Wanted: a screw cap for a drone's spray tank, opened with wet gloves many times a day. 1000 a year.

Datum: the end face of the filler neck, on its axis. The neck has a 115 x 3 mm male thread that starts there and is full down to 13 mm below. From 18 mm below, it widens to 116.6 mm. A foam ring, 105 x 115.6 x 3 mm, is to be squeezed by 0.9 mm between neck and cap; that takes about 70 N.

A breather valve with an M12 x 1.5 thread, 9 mm long under its shoulder, goes in the middle, with a 17 mm nut inside. A rubber strap, 13 mm wide, lies under the valve's head and runs out over the front of the cap, which turns beneath it.

Battery packs stand 73 mm behind the axis, so fingers have little room there. Chemicals, sun, drops on concrete.

PP resists the chemicals, but plain PP turns brittle in the sun. The cap takes a UV-stabilised impact copolymer, which goes on surviving drops. The cap is injection moulded on a plain core, and the thread is turned afterwards, which saves an unscrewing mould at this volume.

For wet gloves the rim has 12 shallow scallops, between 120 and 123 mm across. That stays 11 mm clear of the batteries. The cap is 22 mm high and 17.5 mm deep inside. Shut, it covers 15.4 mm of the neck and stops 2.6 mm above the wider ring, so the foam sets the end of travel and not the rim.

The thread ends in a 5 mm relief, and the foam ring springs into the groove behind it. A step of 0.5 mm inside the ring leaves its seat standing proud.

The top is thinned by 1.5 mm between three spokes, a rim and a 34 mm boss. The boss is tapped for the valve. Boss and rim are equally high and give the strap a level bed, wherever the foam stops the cap. The spokes, 16 mm wide, are as high, so the strap slides over them as the cap turns.

The part in FreeCAD (millimetres):

```python
"""Filler cap. Its open rim lies at z = 0; shut, the neck's end face is at z = 15.4. z points up out of the neck, and -y to the front."""

import math
import FreeCAD as App
import Part
from FreeCAD import Vector

O = Vector(0, 0, 0)
Z = Vector(0, 0, 1)
RIB_DRAFT = 0.6
LEAD_IN = 0.5
RELIEF = 5
RELIEF_OVER = 0.4
NECK_THREAD = 115
CAP_DEPTH, CAP_H, CAP_D, CAP_LOBES, CAP_LOBE_D, CAP_SCALLOP, CAP_SPOKES = 17.5, 20.5, 120, 12, 123, 150, 3
CAP_SEAL = (105, 115.6, 3)
CAP_RELIEF, VENT_BOSS, VENT_THREAD = 1.5, 34, (12, 1.5)
TETHER_W = 13


def tan(angle):
    return math.tan(math.radians(angle))


def turned(profile):
    """Revolves (diameter, z) points about the z axis."""
    points = [Vector(d / 2, 0, z) for d, z in profile]
    return Part.Face(Part.makePolygon([*points, points[0]])).revolve(O, Z, 360)


def relief(d, depth):
    """The (diameter, z) outline of the groove in which an inside thread ends."""
    return [(d, depth - RELIEF), (d + RELIEF_OVER, depth - RELIEF), (d + RELIEF_OVER, depth)]


def seal_seat(bore, depth):
    """The step inside a flat seal, which leaves its seat standing proud."""
    return [(bore, depth), (bore - 2 * LEAD_IN, depth + LEAD_IN)]


def threaded_room(d, depth, seal_bore):
    return [(0, 0), (d + 2 * LEAD_IN, 0), (d, LEAD_IN), *relief(d, depth), *seal_seat(seal_bore, depth)]


def filler_cap_blank():
    top = CAP_H + CAP_RELIEF
    cap = turned([(0, 0), (CAP_LOBE_D, 0), (CAP_LOBE_D - 0.5, top - 2.5), (CAP_D - 3, top), (0, top)])

    scallop = Part.makeCone(CAP_SCALLOP, CAP_SCALLOP + top * tan(RIB_DRAFT), top, Vector(CAP_D / 2 + CAP_SCALLOP, 0, 0))
    for i in range(CAP_LOBES):
        cap = cap.cut(scallop.rotated(O, Z, i * 360 / CAP_LOBES))

    # Panels between the spokes, the first spoke along +x until they are turned to the front
    base = Vector(0, 0, CAP_H)
    panels = Part.makeCylinder(CAP_D / 2 - 9, CAP_RELIEF, base).cut(Part.makeCylinder(VENT_BOSS / 2, CAP_RELIEF, base))
    width = TETHER_W + 3
    spoke = Part.makeBox(CAP_D / 2, width, CAP_RELIEF, Vector(0, -width / 2, CAP_H))
    for i in range(CAP_SPOKES):
        panels = panels.cut(spoke.rotated(O, Z, i * 360 / CAP_SPOKES))
    for panel in panels.Solids:
        corners = [e for e in panel.Edges if e.BoundBox.ZLength > CAP_RELIEF / 2]
        cap = cap.cut(panel.makeFillet(3, corners).rotated(O, Z, -90))
    return cap


cap = filler_cap_blank()
cap = cap.cut(turned([*threaded_room(NECK_THREAD, CAP_DEPTH, CAP_SEAL[0]), (0, CAP_DEPTH + LEAD_IN)]))
cap = cap.cut(Part.makeCylinder(VENT_THREAD[0] / 2, 8, Vector(0, 0, CAP_H + CAP_RELIEF), Vector(0, 0, -1)))

result = cap.removeSplitter()
Part.show(result)
```
